- Two of these close the left and right of a bench-top chiller, so 3,000 are needed a year.
- Datum: bench level at the cabinet's front face; positions are (distance rearward, height) in mm, the same on both sides.
- The panel lies flat on flanges of the front panel, rear panel, top and base. M4 nuts wait in them at (13, 321), (377, 321), (53, 610), (341, 610), (53, 28) and (341, 28).
- The cabinet runs from 0 to 390 rearward and from height 16 to 620.
- Below a deck at height 288, a fan blows warm condenser air past the compressor; much of it must leave here. Above the deck, the pump motor and power electronics also give off heat.
- Live and turning parts lie behind: a 12 mm test finger must not enter.
- The panel must be earthed. Its six screws do this, each with a toothed lock washer, 8 mm across, under the head.
- A hand's width is free beside the machine.
- It carries only its own weight, and comes off for service.

All the interfaces lie in one plane, so the panel can be a flat sheet. With only through-holes it has no left or right hand, and one part number covers all 3,000 a year.

It is 1.2 mm DC01, turret-punched and powder-coated. A single 8 mm square punch makes every vent. The square's diagonal is 11.3 mm, so a 12 mm finger can't enter even across the corners.

- **Lower field:** 19 × 14 holes, 266 × 64 mm² = 170 cm², for the fan's air.
- **Upper field:** 19 × 7 holes, 85 cm², for the motor and electronics.
- **Webs:** at least 6.5 mm between holes keeps the sheet stiff.

The six screw holes are 5 mm for M4. The nuts sit in four different bent parts, and 0.5 mm all round takes up their errors. The 8 mm toothed washers still bear on the sheet round each hole; their teeth cut through the powder coat and earth the panel, so plain washers must not replace them. The sheet measures 385 × 603 mm and starts 5 mm behind the front face.

The part in CadQuery (millimetres):

```python
"""Side panel."""

import cadquery as cq

DEPTH = 390
HEIGHT = 620
FOOT = 16
T = 1.2
SIDE_FRONT = 5
CLEAR4 = 4.5
SCREW_Y, TOP_SCREW_Z, LOW_SCREW_Z = (53, 341), 610, 28
EDGE_Y, MID_SCREW_Z = 13, 321
SIDE_SCREWS = [(y, z) for y in SCREW_Y for z in (TOP_SCREW_Z, LOW_SCREW_Z)] + [(y, MID_SCREW_Z) for y in (EDGE_Y, DEPTH - EDGE_Y)]
VENT = 8
SIDE_VENTS = [((203.5, 544.5), (14.5, 15.3), (19, 7)), ((203.5, 148.5), (14.5, 15.3), (19, 14))]  # middle, pitch, count

part = (
    cq.Workplane("XY", origin=((DEPTH + SIDE_FRONT) / 2, (HEIGHT + FOOT) / 2, 0))
    .rect(DEPTH - SIDE_FRONT, HEIGHT - FOOT - 1)
    .extrude(T)
)
part = part.cut(cq.Workplane("XY").pushPoints(SIDE_SCREWS).circle((CLEAR4 + 0.5) / 2).extrude(T))
for middle, pitch, count in SIDE_VENTS:
    vents = cq.Workplane("XY", origin=(*middle, 0)).rarray(*pitch, *count).rect(VENT, VENT).extrude(T)
    part = part.cut(vents)

result = part
```
